Sixty a year of a short shaft that joins a gearmotor to a wheel, and keeps the wheel's side load out of the gearbox. The motor is not located by anything else, so the shaft must centre it.

All positions run from the motor's face:

- Motor shaft: 4 mm with a 0.5 mm flat, ends at 12 mm. Nothing of ours may start before 2 mm.
- First bearing: 8 mm bore, 4.0 to 7.5 mm.
- Access for a hex key from the side: 7.8 to 15 mm.
- Second bearing: 4 mm bore, 5.2 mm inner ring, 15.6 to 18.6 mm.
- Wheel hub: 4 mm bore, 18.6 to 25.4 mm, with its set screw at 22.4 mm.
- Nose cone: 4.1 mm hole from 36.9 to 40.6 mm, held by a central M2 screw whose tip reaches 34.4 mm.

Torque peaks at 0.22 N m. A child may push the nose sideways with 30 N at 44.4 mm.

The push on the nose sets the material. At the start of the hub's flat, 19.9 mm from the motor, it gives 30 x 24.5 = 735 N mm on a 4 mm section that the flat cuts to 5.2 mm³: 141 MPa. Stainless steel 303 takes that and turns well.

The rear is a socket bored 4 mm, which slides 8.4 mm over the motor's shaft and centres it. An M2.5 set screw at 9.8 mm, inside the access gap, bears on the motor's flat. The socket is 9 mm across there and steps down to a 7.98 mm journal, fixed in the first bearing with retaining compound.

A 5.1 mm collar meets only the inner ring of the second bearing. The hub clamps that ring from the other side. The 4 mm stub runs on 23 mm and enters the cone's hole by 1.7 mm, which centres it. Its end is tapped M2, 5.6 mm deep. Stub and journal are ground in one setting, so both bearings run true.

The part in build123d (millimetres):

```python
"""Roll shaft. Runs in two bearings. Its socket takes the motor's 4 mm D shaft, and so centres the motor.

z = 0 is the collar's face on the second bearing, 15.6 mm from the motor's face; z points to the nose."""

from math import radians, tan
from build123d import *

LEAD_IN = 0.4
AXLE_D = 4
FLAT = 0.5
MF84 = (AXLE_D, 8, 3, (9.2, 0.6), 5.2)  # MF84ZZ: bore, outside, width, flange and inner ring
BEARING_W = MF84[2]
ROLL_SHAFT = (4, 12)
SOCKET_D, SOCKET_L, SOCKET_DEPTH, COLLAR_L, STUB_L = 9, 12, 8.9, 1, 23  # roll shaft
SOCKET_JOURNAL = (7.98, 4.2)  # fixed in its bearing with retaining compound
ROLL_SET = -5.8  # its set screw
STUB_TAP = (5.6, 7.5)  # depth tapped and drilled
HUB_L = 6
HUB_NOSE = (5.1, 0.8)
CUT = Mode.SUBTRACT
UP = (Align.CENTER, Align.CENTER, Align.MIN)
DOWN = (Align.CENTER, Align.CENTER, Align.MAX)


def turned(profile):
    """The solid of revolution about z of a half section (radius, z)."""
    with BuildPart() as piece:
        with BuildSketch(Plane.XZ):
            Polygon(*profile, align=None)
        revolve(axis=Axis.Z)
    return piece.part


def bore(d, depth, lead=LEAD_IN, both=False):
    """A hole from z = 0 down, with a lead-in at its mouth or at both ends."""
    far_end = [(d / 2 + lead, -depth), (d / 2, lead - depth)] if both else [(d / 2, -depth)]
    return turned([(0, 0), (0, -depth), *far_end, (d / 2, -lead), (d / 2 + lead, 0)])


def span(x0, x1, y0, y1, z0, z1, mode=Mode.ADD):
    """A block between these bounds, added to or cut from the piece in hand."""
    with Locations((x0, y0, z0)):
        Box(x1 - x0, y1 - y0, z1 - z0, align=Align.MIN, mode=mode)


def cross_hole(d, z, reach):
    """A hole from +x to the axis, cut in the piece in hand."""
    with Locations(Location((0, 0, z), (0, 90, 0))):
        Cylinder(d / 2, reach, align=UP, mode=CUT)


def drilled(d, depth):
    """A blind hole from z = 0 down, with the drill's point."""
    return turned([(0, 0), (0, -depth - d / 2 / tan(radians(59))), (d / 2, -depth), (d / 2, 0)])


ROLL_FLAT = (BEARING_W + HUB_NOSE[1] + 0.5, BEARING_W + HUB_NOSE[1] + HUB_L - 0.5)

r, collar, socket, journal, shoulder = AXLE_D / 2, HUB_NOSE[0] / 2, SOCKET_D / 2, SOCKET_JOURNAL[0] / 2, SOCKET_JOURNAL[1] - SOCKET_L
with BuildPart() as shaft:
    add(turned([(0, -SOCKET_L), (journal - 0.3, -SOCKET_L), (journal, 0.3 - SOCKET_L), (journal, shoulder), (socket, shoulder),
                (socket, -COLLAR_L - 0.3), (socket - 0.3, -COLLAR_L), (collar, -COLLAR_L), (collar, 0), (r, 0), (r, STUB_L - 0.3), (r - 0.3, STUB_L), (0, STUB_L)]))
    with Locations(Location((0, 0, -SOCKET_L), (180, 0, 0))):
        add(bore(ROLL_SHAFT[0], SOCKET_DEPTH, 0.3), mode=CUT)
        add(drilled(ROLL_SHAFT[0] - 0.2, SOCKET_DEPTH + 0.6), mode=CUT)
    with Locations((0, 0, STUB_L)):
        Cylinder(1, STUB_TAP[0], align=DOWN, mode=CUT)  # M2
        add(drilled(1.6, STUB_TAP[1]), mode=CUT)
    span(r - FLAT, r, -r, r, *ROLL_FLAT, CUT)
    cross_hole(2.5, ROLL_SET, socket)  # M2.5

result = shaft.part
```
